An air cylinder lowers a soldering iron. The operator needs a stop on the rod above the cylinder that sets how deep it goes, anywhere from the full 50 mm stroke down to none.

All heights are from the cylinder's top face, with the rod fully down.
- Rod: 10 mm diameter up to 3 mm, then M8 x 1.25 thread up to its end at 80 mm.
- Bumper on the cylinder: urethane ring, 20 outside, 10.5 bore, 5 high.
- A standard M8 nut, 6.8 high, must fit above the stop to lock it.
- Load: 247 N at 40 mm/s, at every cycle.
- Set by hand and spanner, in plain view, near flux fumes.
- 300 a year.

For zero stroke the stop must go 50 mm down the rod, where it meets the thicker 10 mm part. A plain nut would jam on that shoulder. So the piece is a sleeve: a 10.5 mm bore 50 deep passes over the shoulder, which enters it by 48 mm at most, and only the top 14 mm is threaded M8.

That makes it 64 long. At full stroke it stands from 5 to 69 mm, the lock nut ends at 75.8, and 4 mm of rod still shows.

The outside is 18 mm, inside the bumper's 20. With its chamfer the end face has about 140 mm², so 247 N presses the urethane with 1.8 MPa. The top 9 mm is a 16 mm hexagon for a spanner.

It is turned from 303 stainless, which cuts well and resists the fumes; the hexagon is milled and the sleeve polished.

Unguarded, the sleeve can crush a finger: with the rod up, as much as 50 mm stands open between it and the bumper, and closes with up to 247 N. That gap is the stroke itself, so the sleeve can't close it. A fixed guard therefore comes with it as a second piece, which the program builds apart from the sleeve: a clear polycarbonate tube, 25 outside, 21 bore and 58 high, glued to the cylinder's top face round the bumper. The sleeve runs in it with 1.5 mm to spare all round, too little for a finger. The raised sleeve, whose lower end is then at 55 mm at most, still reaches 3 mm into the tube, and with the rod down the hexagon starts at 60 mm, clear for the spanner.

The part in CadQuery (millimetres):

```python
"""Stop sleeve, with its guard tube. Screwed down the upper rod, the sleeve lands sooner on the bumper and shortens the stroke.

z = 0 is its lower end, which lands on the bumper 5 mm above the cylinder's top face; the hexagon is at the top.
The guard is a separate piece, glued to that face round the bumper; it ends below the hexagon. It is built in its place with the rod down, as guard; result is the sleeve alone.
"""

from math import cos, radians, tan
import cadquery as cq

SLEEVE_D = 18
SLEEVE_L = 64
SLEEVE_BORE = 10.5
SLEEVE_THREAD = 14
SLEEVE_AF = 16
SLEEVE_FLATS = 9
BUMPER_H = 5
GUARD_D = 25
GUARD_BORE = 21
GUARD_L = 58  # the raised sleeve still reaches 3 into it

flats = (
    cq.Workplane("XY", origin=(0, 0, SLEEVE_L))
    .circle(SLEEVE_D)
    .polygon(6, SLEEVE_AF / cos(radians(30)))
    .extrude(-SLEEVE_FLATS)
)

# the drilled bore, with its 118 degree point
r = SLEEVE_BORE / 2
depth = SLEEVE_L - SLEEVE_THREAD
bore = (
    cq.Workplane("XZ")
    .polyline([(0, 0), (r, 0), (r, depth), (0, depth + r / tan(radians(59)))])
    .close()
    .revolve(360, (0, 0), (0, 1))
)

sleeve = (
    cq.Workplane("XY")
    .circle(SLEEVE_D / 2)
    .extrude(SLEEVE_L)
    .edges("%CIRCLE")
    .chamfer(0.5)
    .cut(flats)
    .cut(bore)
    .faces(">Z")
    .workplane(origin=(0, 0, SLEEVE_L))
    .hole(8, SLEEVE_THREAD)  # M8 thread
)

# made and fitted as a piece of its own
guard = (
    cq.Workplane("XY", origin=(0, 0, -BUMPER_H))
    .circle(GUARD_D / 2)
    .circle(GUARD_BORE / 2)
    .extrude(GUARD_L)
)

result = sleeve
```
